Cover and cool a motor controller that sits on a drone's arm, under the rotor. Put the origin at the middle of the case's open underside, x toward the motor, z up. The mounting rim below is 92 x 80 mm, with ST2.9 screws at x -40.7 and 10, y ±33.7. Between rim and case lies a 1.5 mm foam gasket, squeezed to 1 mm by a 6.5 mm stop round each screw; its holes for the stops are 6.9 mm. The board is 84 mm long, 70 mm wide from x 15 toward the motor and 56 mm wide behind that, its top face at z 4.6, with M3 screws from below at (12, ±23) and (-38, 0). Its transistors stand 2.3 mm high over 26 x 35 mm centred at x 10 and carry 47 A a phase in hover, 124 A for seconds. The motor's guard begins at x 49. Rain and hose water must stay out. 12,000 a year.

Heat decides this one: the transistors need a short metal path to the rotor's air. I die-cast the case in A380, which gives the room, posts and fins in one shot, then tap three holes and paint it. A pedestal comes down from the roof over the transistors and leaves 0.9 mm, which squeezes a 1 mm thermal pad.

Eight fins, 12 mm high and 84 mm long, add about 16,000 mm² to a roof of 7,400 mm², roughly three times the bare surface. They run along the arm at 6.5 mm pitch. Walls and roof are 2.5 mm, with 9 mm of room inside. Three posts reach down to the board, so its M3 screws go up into blind threads and make no leak. The four fixing screws pass through solid bosses and are sealed at their heads, because the gasket can't do it. At its foot a boss reaches 3.5 mm inward from the screw's axis and the gasket's hole already takes 3.45 mm, so less than 0.1 mm of foam is squeezed there, and water that crept past a screw head would get in. A wider boss would gain little more than 1 mm before it met the board, whose broad end begins 5 mm from the front screws' axes. So I bed each head in neutral-cure silicone when the case is screwed down, and let it cure for a day before the case gets wet. Whoever takes the case off cleans the heads and beds them afresh.

CAD program (CadQuery, mm):

```python
"""Controller case."""

import math
import cadquery as cq

DIE_DRAFT = 2
CLEAR = {2.9: 3.4, 3: 3.4, 4: 4.5, 5: 5.5, 6: 6.6, 8: 8.4}  # clearance holes by screw
SIDES = (1, -1)
CASE_SCREWS = [(x, s * 33.7) for x in (-149.7, -99) for s in SIDES]
ESC_X, ESC_L, ESC_W, ESC_ROOM, ESC_WALL, ESC_FIN, ESC_FINS, ESC_FIN_PITCH = -109, 92, 80, 9, 2.5, 12, 8, 6.5
ESC_BOSS = 6.5
ESC_TAP = 5.5
BOARD_T = 1.6
ESC_BOARD_Z = 3
ESC_HOLES = [(12, 23), (12, -23), (-38, 0)]
ESC_PAD = (10, 26, 35)
ESC_PEDESTAL = 1.2


def tan(degrees):
    return math.tan(math.radians(degrees))


def level(z):
    return cq.Workplane("XY", origin=(0, 0, z))


def downward(z):
    """A workplane at a height that faces down, for a drafted extrusion to that side."""
    return cq.Workplane(cq.Plane(origin=(0, 0, z), xDir=(1, 0, 0), normal=(0, 0, -1)))


def panel(length, width, radius, at=((0, 0),)):
    """Sketch of rectangles with round corners."""
    return cq.Sketch().push(list(at)).rect(length, width).reset().vertices().fillet(radius).reset()


def pegs(points, z, bottom, top, length):
    """Round drafted bosses or holes upward from a height, by their end diameters."""
    cone = cq.Solid.makeCone(bottom / 2, top / 2, length)
    return level(z).pushPoints(points).eachpoint(lambda loc: cone.moved(loc), True)


PITCH = {3: 0.5, 4: 0.7, 5: 0.8, 6: 1, 8: 1.25, 10: 1.5}


def screw_bosses(points, width):
    """Sketch of the bosses of a tray: the first two run on into its rear corners, the others into its sides."""
    drawn = cq.Sketch()
    for k, (x, y) in enumerate(points):
        back = width * (k < 2)
        drawn.push([(x - back / 2, y + math.copysign(width / 2, y))]).rect(width + back, 2 * width).reset()
    return drawn.vertices().fillet(width / 2 - 0.5).reset()


esc_screws = [(x - ESC_X, y) for x, y in CASE_SCREWS]

roof, seat = ESC_ROOM + ESC_WALL, ESC_BOARD_Z + BOARD_T
room = (
    level(0)
    .placeSketch(panel(ESC_L - 2 * ESC_WALL, ESC_W - 2 * ESC_WALL, 4.5))
    .extrude(ESC_ROOM, taper=3)
    .cut(downward(ESC_ROOM).placeSketch(screw_bosses(esc_screws, ESC_BOSS + 1.5)).extrude(ESC_ROOM, taper=3))
    .cut(
        downward(ESC_ROOM)
        .placeSketch(panel(ESC_PAD[1] + 1, ESC_PAD[2] + 1, 2, [(ESC_PAD[0], 0)]))
        .extrude(ESC_PEDESTAL, taper=10)
    )
)

fins = (
    level(roof)
    .rarray(1, ESC_FIN_PITCH, 1, ESC_FINS)
    .slot2D(ESC_L - 8, 2.6)
    .extrude(ESC_FIN, taper=2.5)
)
part = (
    level(0)
    .placeSketch(panel(ESC_L, ESC_W, 7))
    .extrude(roof, taper=DIE_DRAFT)
    .faces(">Z")
    .edges()
    .fillet(2)
    .union(fins)
    .cut(room)
)

# the screw's head is bedded in silicone, which keeps water out of this hole
part = part.cut(pegs(esc_screws, 0, CLEAR[3] + 2 * roof * tan(DIE_DRAFT), CLEAR[3], roof))

part = part.union(pegs(ESC_HOLES, seat, 6, 6 + 2 * (ESC_ROOM - seat) * tan(3), ESC_ROOM - seat))
part = part.union(level(roof).placeSketch(panel(8, ESC_FIN_PITCH, 2, ESC_HOLES)).extrude(2, taper=3))

# tapped blind holes, with the tap drill three pitches deeper
part = part.cut(level(seat).pushPoints(ESC_HOLES).circle(3 / 2).extrude(ESC_TAP))
part = part.cut(level(seat).pushPoints(ESC_HOLES).circle((3 - PITCH[3]) / 2).extrude(ESC_TAP + 3 * PITCH[3]))

result = part
```
